Design the frame that runs round the locker's doors. It hides the cut front edge of the plastic hood and takes the knocks from trolleys.

Origin: middle of the locker's front, y across, z up. The hood's outline is 634 wide and 788 high, with 70 mm corners, and the frame should continue it. Behind lies a flat aluminium sheet that begins 3.4 mm inside this outline; the frame can be fixed only to that, without visible screws. The doors' faces stand 18 mm in front of the sheet. Doors and sill reach y = ±298, z = 372 and z = −370.

Two upright 4 mm hinge rods, at y = ±9 and 10.5 in front of the sheet, end at z = 378.3. The frame must keep them from climbing out. At the bottom, leave y = −235 to 145 open for the robot's deck. 200 a year.

The section is the same all the way round, so I extrude it and bend it: one piece without corner joints, about 2.3 m long.

It is 15.5 wide and 18 high, level with the doors, and hollow with 1.5 mm walls. The front edge has an 8 mm radius outside, where trolleys hit, and 4 mm toward the doors. The inner edge is at z = 378.5, 0.2 above the rods, and holds them down. At the sides it leaves 3.5 mm to the doors.

The four bends have a 62 mm radius at the centre line, four times the width. 6063 is bent soft and then aged to T6. The ends stop at the deck's opening.

About 12 mm of the width lies on the sheet, and that strip is bonded. Powder coating matches the hood. A moulded frame of this size would need a large tool for 200 pieces a year; an extrusion die is small.

The model, in CadQuery:

```python
"""Door surround. A hollow extrusion, bent round the doors; z points out of them, y is up."""

import cadquery as cq

LOCKER_Y, LOCKER_HALF, LOCKER_Z, LOCKER_TOP, LOCKER_R = 45, 317, 392, 1180, 70
LOCKER_FACE = 235
RIM_W, RIM_EDGE, RIM_WALL = 15.5, (8, 4), 1.5
FACE_X = 217
CHANNEL_Y = 190

LOCKER_MID = (LOCKER_TOP + LOCKER_Z) / 2
RIM_Y, RIM_Z, RIM_BEND = LOCKER_HALF - RIM_W / 2, LOCKER_TOP - LOCKER_MID - RIM_W / 2, LOCKER_R - RIM_W / 2
RIM_PATH = (
    cq.Workplane("XY")
    .moveTo(CHANNEL_Y - LOCKER_Y, -RIM_Z)
    .lineTo(RIM_Y - RIM_BEND, -RIM_Z)
    .tangentArcPoint((RIM_BEND, RIM_BEND))
    .lineTo(RIM_Y, RIM_Z - RIM_BEND)
    .tangentArcPoint((-RIM_BEND, RIM_BEND))
    .lineTo(-RIM_Y + RIM_BEND, RIM_Z)
    .tangentArcPoint((-RIM_BEND, -RIM_BEND))
    .lineTo(-RIM_Y, -RIM_Z + RIM_BEND)
    .tangentArcPoint((RIM_BEND, -RIM_BEND))
    .lineTo(-CHANNEL_Y - LOCKER_Y, -RIM_Z)
    .wire()
)  # open at the docking channel


def rim_section(wall=0):
    """x points to the doors' middle, y out of their face."""
    half, high = RIM_W / 2 - wall, LOCKER_FACE - FACE_X - wall
    return (
        cq.Sketch()
        .polygon([(-half, wall), (half, wall), (half, high), (-half, high), (-half, wall)])
        .vertices("<Y").fillet(0.5).reset()
        .vertices(">X and >Y").fillet(RIM_EDGE[1] - wall).reset()
        .vertices("<X and >Y").fillet(RIM_EDGE[0] - wall).reset()
    )


start = cq.Workplane("YZ", origin=(CHANNEL_Y - LOCKER_Y, -RIM_Z, 0))
bore = start.placeSketch(rim_section(RIM_WALL)).sweep(RIM_PATH, combine=False)
rim = start.placeSketch(rim_section()).sweep(RIM_PATH, combine=False).cut(bore)

result = rim
```
